An adult steadies a child's walking trainer by two long tubular handles, and this part holds both to the back plate. The tubes are upright, 22.225 mm in diameter with a 2 mm wall; their axes are 36 mm either side of the middle and 22.24 mm behind the plate. The plate has holes for M5 sunk screws 45 mm either side of the middle, and uprights beside the part stand 120 mm apart. A cap closes on the tubes from behind with M4 screws at the middle and 53 mm either side. Two such parts sit 75 mm apart in height, and level with the middle of each, every tube has a 5.1 mm hole in its front for a 5 mm dowel. When a stumble is caught, the upper one is pulled backward with 1,017 N by each tube, and each tube twists with 13.4 N m, shared between the two. The yearly number is 60.

The pull of both tubes, 2,034 N, goes into two M5 screws, about 1 kN each. Their threads are 9 mm deep in the front face, and 6061 holds them easily. The block is 118 mm long, which clears the uprights by 1 mm a side, and 16 mm high.

It is half a clamp. Its rear face stops 0.5 mm short of the tubes' axes, so that the cap can close on the tubes before the faces meet. Three M4 threads, 10 mm deep, take the cap's screws outside and between the tubes.

Clamping alone might let a handle turn. A 5 mm dowel seat therefore runs from the front face into each tube groove, and the dowel enters the tube's wall. Half of 13.4 N m at an 11.1 mm radius is about 600 N, or 31 MPa of shear in the dowel.

Two 15 mm holes through the height take out metal between the tubes. Milling from a block gives grooves and mounting face true to each other.

The model, in FreeCAD:

```python
"""Handle saddle.

The origin lies midway between the tubes' axes, at half the height; y runs backward and z up.
The plate's face is at y = -SADDLE_T. BACK_Y, SLIDE_Y and HANDLE_Y are counted from the wearer's hip axis.
"""

import FreeCAD as App
import Part
from FreeCAD import Vector

PLATE = 4.76
PITCH = {2: 0.4, 2.5: 0.45, 3: 0.5, 4: 0.7, 5: 0.8, 10: 1.5, 12: 1}
BACK_Y = 68
SLIDE_Y = BACK_Y + PLATE
TUBE_D = 22.225
HANDLE_X = 36
HANDLE_Y = 95
CLAMP_L = 118
CLAMP_H = 16
CLAMP_SLIT = 1
CLAMP_SCREWS = (-53, 0, 53)
SADDLE_MOUNTS = (-45, 45)
POST_PIN = 5
POST_PIN_SEAT = POST_PIN - 0.02
UP = Vector(0, 0, 1)
NORTH = Vector(0, 1, 0)
SOUTH = Vector(0, -1, 0)


def holes(points, way, d, depth, lead=0.0):
    """Cutters for holes that start at points on a face; way points out of the face."""
    into = way * -1
    tools = [Part.makeCylinder(d / 2, depth, point, into) for point in points]
    if lead:
        tools += [Part.makeCone(d / 2 + lead, d / 2, lead, point, into) for point in points]
    return tools


def blind_threads(points, way, m, depth):
    """Tapped so deep, and drilled two pitches further."""
    return holes(points, way, m - PITCH[m], depth + 2 * PITCH[m]) + holes(points, way, m, depth)


SADDLE_T = HANDLE_Y - SLIDE_Y


def clamp_half(t):
    """Half of a handle clamp, t from the tubes' axes to its outer face, here the front one on the plate."""
    half = Part.makeBox(CLAMP_L, t - CLAMP_SLIT / 2, CLAMP_H, Vector(-CLAMP_L / 2, -t, -CLAMP_H / 2))
    corners = [
        e for e in half.Edges
        if e.BoundBox.ZLength > CLAMP_H / 2 and abs(e.CenterOfMass.y + t) < 0.01
    ]
    half = half.makeFillet(2, corners)
    tubes = [
        Part.makeCylinder(TUBE_D / 2, CLAMP_H + 2, Vector(x, 0, -CLAMP_H / 2 - 1))
        for x in (-HANDLE_X, HANDLE_X)
    ]
    return half.cut(tubes)


saddle = clamp_half(SADDLE_T)
saddle = saddle.cut(blind_threads([Vector(u, -CLAMP_SLIT / 2, 0) for u in CLAMP_SCREWS], NORTH, 4, 10))
saddle = saddle.cut(blind_threads([Vector(u, -SADDLE_T, 0) for u in SADDLE_MOUNTS], SOUTH, 5, 9))
saddle = saddle.cut(
    holes([Vector(u * HANDLE_X, -SADDLE_T, 0) for u in (-1, 1)], SOUTH, POST_PIN_SEAT, SADDLE_T, 0.3)
)
saddle = saddle.cut(holes([Vector(u * 13, -SADDLE_T / 2, CLAMP_H / 2) for u in (-1, 1)], UP, 15, CLAMP_H))

result = saddle.removeSplitter()
Part.show(result)
```
